Inside a sealed door handle this part passes the lever's turn to the switch's shaft, with z = 0 at the back of the PA6 frame that carries it. From behind, through a 30 mm door hole, comes a head with a 14 mm core and wings 22 mm across and 7.5 thick. The wings lie at z = −8 to 0, the point ends at z = 12, and all may shift 4 mm either way. The wings must be free to lag the lever by 18° toward ON and 4° toward OFF. The frame offers a 16.25 mm bore from z = 16.4 to 20.2 and a 19.2 mm seat for a 15.5 x 2 O-ring at z = 13.7 to 16.4. It also has a stop cavity of 19.8 mm radius for two arms, and notches at 15.8 mm radius for 4 mm sprung balls. A lever with four keys, one wider, fits over the front, up to z = 37, and can bring 8.3 Nm. A 2.9 x 13 thread-forming screw on the axis holds it, through a 3 mm floor. Seen from the front at OFF, the wings stand upright, the two arms run from upper left to lower right and the wider key is at the left; ON is a quarter turn clockwise. Yearly quantity: 50,000.

It turns in a PA6 frame and must keep its size in the wet, so PBT-GF30 suits: an unlike partner that takes up little water. Injection moulding forms cup, stops and splines together.

The cup is 28 mm across and passes the door hole. Its cavity is the wings' outline swept from −4° to 18°, which gives the free turn. A cone at the mouth and another at the floor guide the head's point in.

Two dogs, 39 mm across and 8 wide, stop the quarter turn. At 8.3 Nm each takes 8300 / (2 x 16.8) ≈ 250 N. They also house the index balls and springs, so no other part is needed.

The 16 mm stem leaves 1.6 mm for the 2 mm O-ring, a squeeze of 20%. An 18.9 mm collar behind the ring pushes it into its seat. The mould parts behind the dogs, so no seam crosses the sealing face.

Four keyways, one wider, take the lever one way only. Flutes core the cup's sides to 2.8 mm walls.

The model, in CadQuery:

```python
"""Coupler. A cup for the head's wings and two stop dogs that carry the index balls; splines for the lever in front

The dogs lie along x here; turned by DOG_ANGLE about z, the part stands as at OFF.
"""

import cadquery as cq
from math import cos, radians, sin, sqrt, tan

DRAFT = 0.5
PLAY = 0.3
SHUT_OFF = 3  # the lean of edges where a mould's halves shut on each other
PILOT = 2.4
CUP_D, CUP_Z, CUP_FLOOR, SHOULDER, FLUTE = 28, -11.5, 9.6, 12.1, (22, 92)
STEM_D, STEM_END, SPLINE_L, KEY_W, MASTER_KEY, KEY_R, END_PLAY = 16, 37, 12, 2.8, 4, 3.7, 0.1
DOG_L, DOG_W, DOG_Z, DOG_ANGLE = 39, 8, 1, 135
INDEX_D, INDEX_R, DIMPLE = 4, 15.8, 0.7
GLAND_D = 19.2
LEAD_L = 1.5
GLAND_Z = SHOULDER + END_PLAY + LEAD_L
FREE_TURN = -4, 18  # the shaft turns freely between these angles in the coupler, and so runs ahead of the hand
HEAD_D = 14
WING_D = 22
WING_T = 7.5
INDEX_SPRING = (0.6, 4, 4.5, 8, 6.5)


def both(x, y):
    return [(x, y), (-x, -y)]


INDEX_Z = SHOULDER + END_PLAY + DIMPLE - INDEX_D / 2
INDEX_SEAT = INDEX_Z - sqrt((INDEX_D / 2) ** 2 - (INDEX_SPRING[1] / 2 - INDEX_SPRING[0]) ** 2) - INDEX_SPRING[4]


def block(w, h, z0, z1, at=((0, 0),), draft=DRAFT):
    """A drafted wall or pocket."""
    return cq.Workplane("XY", origin=(0, 0, z0)).pushPoints(list(at)).rect(w, h).extrude(z1 - z0, taper=draft)


def post(d, z0, z1, draft=DRAFT):
    """A drafted boss or hole."""
    height = abs(z1 - z0)
    end_r = d / 2 - height * tan(radians(draft))
    cone = cq.Solid.makeCone(d / 2, end_r, height, cq.Vector(0, 0, z0), cq.Vector(0, 0, z1 - z0))
    return cq.Workplane(obj=cone)


def sector(start, end, z0, z1, draft, spread=0):
    """A drafted wedge between two angles, its sides moved out by spread at z0."""
    middle, half = radians(start + end) / 2, radians(end - start) / 2
    x, y = (-spread / sin(half) * f(middle) for f in (cos, sin))
    corners = [(x + CUP_D * cos(radians(a)), y + CUP_D * sin(radians(a))) for a in (start, end)]
    return cq.Workplane("XY", origin=(0, 0, z0)).polyline([(x, y)] + corners).close().extrude(z1 - z0, taper=draft)


def flutes():
    """What is cored out of the sides of the coupler's cup"""
    inner = HEAD_D / 2 + PLAY + 2.8
    spread = (DOG_Z - CUP_Z) * tan(radians(DRAFT))
    rise = (CUP_FLOOR - DOG_Z) * tan(radians(SHUT_OFF))
    core = (
        cq.Workplane("XZ")
        .polyline([
            (0, CUP_Z),
            (inner - spread, CUP_Z),
            (inner, DOG_Z),
            (inner + rise, CUP_FLOOR),
            (0, CUP_FLOOR),
        ])
        .close()
        .revolve(360, (0, 0, 0), (0, 1, 0))
    )
    hollow = (
        sector(*FLUTE, DOG_Z, CUP_FLOOR, SHUT_OFF)
        .union(sector(*FLUTE, CUP_Z, DOG_Z, DRAFT, spread))
        .cut(core)
    )
    return hollow.union(hollow.rotate((0, 0, 0), (0, 0, 1), 180))


bore, splines = HEAD_D + 2 * PLAY, STEM_END - SPLINE_L

dogs = (
    block(DOG_L + 1, DOG_W, DOG_Z, SHOULDER, draft=1)
    .intersect(post(DOG_L, DOG_Z, SHOULDER, draft=1))
    .union(post(CUP_D, DOG_Z, SHOULDER, draft=1))
)
coupler = (
    dogs
    .union(post(CUP_D, DOG_Z, CUP_Z, draft=1))
    .union(post(STEM_D, SHOULDER, STEM_END))
    .union(post(GLAND_D - PLAY, SHOULDER, GLAND_Z))  # carries the O-ring past the lead-in and keeps it in its seat
)
for x, y in both(INDEX_R, 0):
    coupler = coupler.cut(post(INDEX_D + PLAY, SHOULDER, INDEX_SEAT).translate((x, y, 0)))

# The cup takes the wings only when lever and switch stand alike, within the free turn;
# the keyhole in the interlock plate behind it lets them through at OFF only
wings = [
    block(WING_T + PLAY, CUP_D, CUP_Z, CUP_FLOOR).rotate((0, 0, 0), (0, 0, 1), angle - DOG_ANGLE)
    for angle in FREE_TURN
]
room = (
    wings[0]
    .union(wings[1])
    .intersect(post(WING_D + 1, CUP_Z, CUP_FLOOR))
    .union(post(bore, CUP_Z, CUP_FLOOR))
)
coupler = (
    coupler
    .cut(room)
    .cut(post(bore + 2, CUP_Z, CUP_Z + 2, draft=30))
    .cut(post(bore - 0.6, CUP_FLOOR, CUP_FLOOR + 3.5, draft=38))
    .cut(post(9, CUP_FLOOR, splines - 2.5).faces(">Z").edges().fillet(1))
    .cut(flutes())
)
for slot in (
    block(6, KEY_W + 0.4, STEM_END, splines, [(KEY_R + 2.6, 0)]),
    block(6, MASTER_KEY + 0.4, STEM_END, splines, [(-KEY_R - 2.6, 0)]),
    block(KEY_W + 0.4, 6, STEM_END, splines, both(0, KEY_R + 2.6)),
):
    coupler = coupler.cut(slot.rotate((0, 0, 0), (0, 0, 1), -DOG_ANGLE))
coupler = coupler.cut(post(PILOT, STEM_END, splines))

result = coupler
```
